- Carries a motor upright beside a forearm cuff, with the bearing bridge for its shaft.
- Datum: the cuff's axis, y along it, z up, x away from the motor.
- Cuff: round seat of 59 mm radius, 70 mm long; six M3 threads at y = ±27.5 and at -52, -22 and 8 degrees from horizontal; a raised key 8 x 12 x 1.5 mm at 0 degrees.
- Motor: Ø30 x 68 mm, axis at x = -77, front face up at z = 3; pilot Ø12 x 1.5 mm, four M2.5 threads on a 19 mm circle, at 30, 150, 210 and 330 degrees from x.
- Spool: Ø12 mm, from 4.5 to 15.5 mm above that face. Its cord leaves along y, 12 mm above that face and 3 mm outside the shaft's axis, with up to 62 N.
- Bridge: underside at z = 19, two screws 7 mm from the shaft toward the cuff and 14 mm to each side.
- Motor and electrode leads need a hold.
- Indoors. Five a year.

A round seat, a cradle and a hollow block in one piece suit sintered PA12, and no tool is needed for five.

The cord pulls 62 N about 21 mm outside the seat. That is 1.3 N m, or about 24 N on a row of three screws 55 mm from the other row. A 3 mm flange spreads it and flares into the walls, and a pocket over the cuff's key locates the saddle.

The motor hangs from a 4 mm face plate, centred on its pilot. A cradle of 30.6 mm bore backs the case on the cuff's side only, so the outer side stays open to the air. Above the plate a round bay leaves room for the spool, and the bridge's screws cut their threads in the top.

The block is hollow toward the cuff, with a 2.5 mm floor and 3 mm sides, to save mass. A small bar on one face takes a cable tie for the leads.

The model, in FreeCAD:

```python
"""Far saddle."""

import math
import FreeCAD as App
import Part
from FreeCAD import Vector

LAND_R = 59
LAND_HALF = 35
MOTOR_X, MOTOR_FACE_Z = -77, 3
SADDLE_BOTTOM, SADDLE_TOP, SADDLE_HALF, SADDLE_FOOT_X = -63, 19, 18, -24
FLANGE_T, FLANGE_ARC, FLARE_R, FLARE_HALF = 3, (-66, 18), 72, 23.5
SADDLE_SCREW_Y, SADDLE_SCREW_ANGLES = 27.5, (-52, -22, 8)
KEY_SIZE, KEY_AT = (8, 12, 1.5), 0  # locates the saddle on its land
FACE_PLATE_R, FACE_PLATE_T, CAGE_R = 12.5, 4, 12.2
SADDLE_WALL = 2.5
BRIDGE_SCREW = (7, 14)
BOARD = (32, 30, 1.6)
BOARD_AT = (-42.8, 0, -58.4)
TIE_R, TIE_W, TIE_T, TIE_BAR = 2.75, 2.5, 1, (2, 5, 7)  # cable ties, and the bar that each goes round
LEAD_TIE_AT = (-56, -55)
MOTOR_D, MOTOR_L, MOTOR_PILOT, MOTOR_PCD = 30, 68, (12, 1.5), 19
MOTOR_SCREW_ANGLES = (30, 150, 210, 330)
GAP = 0.3
X, Y, Z = Vector(1, 0, 0), Vector(0, 1, 0), Vector(0, 0, 1)


def radial(angle, r, y=0):
    """A place on the forearm's round, its z pointing outward."""
    turn = App.Rotation(Y, angle - 90)
    return App.Placement(Vector(0, y, 0) + turn.multVec(Vector(0, 0, r)), turn)


MOTOR = Vector(MOTOR_X, 0, MOTOR_FACE_Z)  # in the saddle's frame
SADDLE_SEAT_R = LAND_R + FLANGE_T - 0.3


def polar(r, angle):
    return r * math.cos(math.radians(angle)), r * math.sin(math.radians(angle))


def saddle_screws(r):
    return [radial(a, r, y) for a in SADDLE_SCREW_ANGLES for y in (-SADDLE_SCREW_Y, SADDLE_SCREW_Y)]


def radius_arc(start, end, radius):
    """The short arc that bulges to the left of the way from start to end."""
    chord = end - start
    sagitta = radius - math.sqrt(radius**2 - (chord.Length / 2) ** 2)
    left = Vector(-chord.y, chord.x, 0) * (sagitta / chord.Length)
    return Part.Arc(start, (start + end) * 0.5 + left, end).toShape()


def shell(profile, arc):
    """A profile of (radius, y), swept round the forearm over that arc."""
    face = profile.rotated(Vector(0, 0, 0), Y, arc[0] + 180)
    return face.revolve(Vector(0, 0, 0), Y, arc[1] - arc[0])


def bridge_screws(z):
    return [MOTOR + Vector(BRIDGE_SCREW[0], side * BRIDGE_SCREW[1], z) for side in (-1, 1)]


def motor_screws(z):
    return [MOTOR + Vector(*polar(MOTOR_PCD / 2, a), z) for a in MOTOR_SCREW_ANGLES]


def lead_tie(rear):
    """On the saddle's rear face, for the leads of its motor and electrode: z along the leads, x away from the face."""
    x, z = LEAD_TIE_AT
    turn = App.Rotation(Vector(0, rear, 0), Vector(0, 0, rear), X, "ZXY")
    return App.Placement(Vector(x, rear * (SADDLE_HALF + TIE_R + TIE_T + GAP), z), turn)


def tie_mount(height):
    _, width, length = TIE_BAR
    bar = Part.makeBox(height, width, length, Vector(TIE_BAR[0] - TIE_R - height, -width / 2, -length / 2))
    half = TIE_W / 2 + GAP
    ring = Part.makeCylinder(TIE_R + TIE_T + GAP - 0.05, 2 * half, Vector(0, 0, -half))
    ring = ring.cut(Part.makeCylinder(TIE_R, 2 * half, Vector(0, 0, -half)))
    return bar.cut(ring)


def saddle(pocket, *mounts):
    top = LAND_R + FLANGE_T
    # its section: radius and y, flaring into the walls
    edges = Part.makePolygon([
        Vector(top, FLARE_HALF, 0),
        Vector(top, LAND_HALF, 0),
        Vector(LAND_R - 1, LAND_HALF, 0),
        Vector(LAND_R - 1, -LAND_HALF, 0),
        Vector(top, -LAND_HALF, 0),
        Vector(top, -FLARE_HALF, 0),
    ]).Edges
    low, high = Vector(FLARE_R, 0.3 - SADDLE_HALF, 0), Vector(FLARE_R, SADDLE_HALF - 0.3, 0)
    edges.append(radius_arc(Vector(top, -FLARE_HALF, 0), low, 12))
    edges.append(Part.LineSegment(low, high).toShape())
    edges.append(radius_arc(high, Vector(top, FLARE_HALF, 0), 12))
    flange = Part.Face(Part.Wire(edges))

    height = SADDLE_TOP - SADDLE_BOTTOM
    part = shell(flange, FLANGE_ARC).fuse(
        Part.makeBox(SADDLE_FOOT_X - MOTOR_X - 4, 2 * SADDLE_HALF, height, Vector(MOTOR_X + 4, -SADDLE_HALF, SADDLE_BOTTOM))
    )
    part = part.common(Part.makeBox(200, 200, height, Vector(-100, -100, SADDLE_BOTTOM)))
    part = part.cut(Part.makeCylinder(LAND_R, 100, Vector(0, -50, 0), Y))
    part = part.cut(pocket).removeSplitter()
    part = part.multiFuse(list(mounts) + [Part.makeCylinder(FACE_PLATE_R, FACE_PLATE_T, MOTOR)]).removeSplitter()

    part = part.cut(Part.makeCylinder(MOTOR_D / 2 + GAP, MOTOR_L + 5, MOTOR, -Z))  # cradle
    part = part.cut(Part.makeCylinder(MOTOR_PILOT[0] / 2 + 0.1, FACE_PLATE_T, MOTOR))
    part = part.cut(Part.makeCone(MOTOR_PILOT[0] / 2 + 0.5, MOTOR_PILOT[0] / 2, 0.5, MOTOR))
    part = part.cut(Part.makeCylinder(CAGE_R, 30, MOTOR + Vector(0, 0, FACE_PLATE_T)))  # room for the spool
    for place in motor_screws(0):
        part = part.cut(Part.makeCylinder(1.45, FACE_PLATE_T, place))
    for place in bridge_screws(SADDLE_TOP - MOTOR_FACE_Z):
        part = part.cut(Part.makeCylinder(1.15, 9, place, -Z))

    for place in saddle_screws(SADDLE_SEAT_R):
        part = part.cut(Part.makeCylinder(1.7, 8, Vector(0, 0, -4)).transformed(place.toMatrix()))
        part = part.cut(Part.makeCylinder(3.2, 2).transformed(place.toMatrix()))

    length, width = KEY_SIZE[0] + 2 * GAP, KEY_SIZE[1] + 2 * GAP
    key = Part.makeBox(length, width, KEY_SIZE[2] + 1 + GAP, Vector(-length / 2, -width / 2, 0))
    part = part.cut(key.transformed(radial(KEY_AT, LAND_R - 1).toMatrix()))
    return part.removeSplitter()


# open toward the cuff
hollow = Part.makeBox(
    BOARD[0] - 1, BOARD[1], 44,
    Vector(BOARD_AT[0] - 1 - (BOARD[0] - 1) / 2, -BOARD[1] / 2, SADDLE_BOTTOM + SADDLE_WALL),
)

result = saddle(hollow, tie_mount(5).transformed(lead_tie(-1).toMatrix()))
Part.show(result)
```
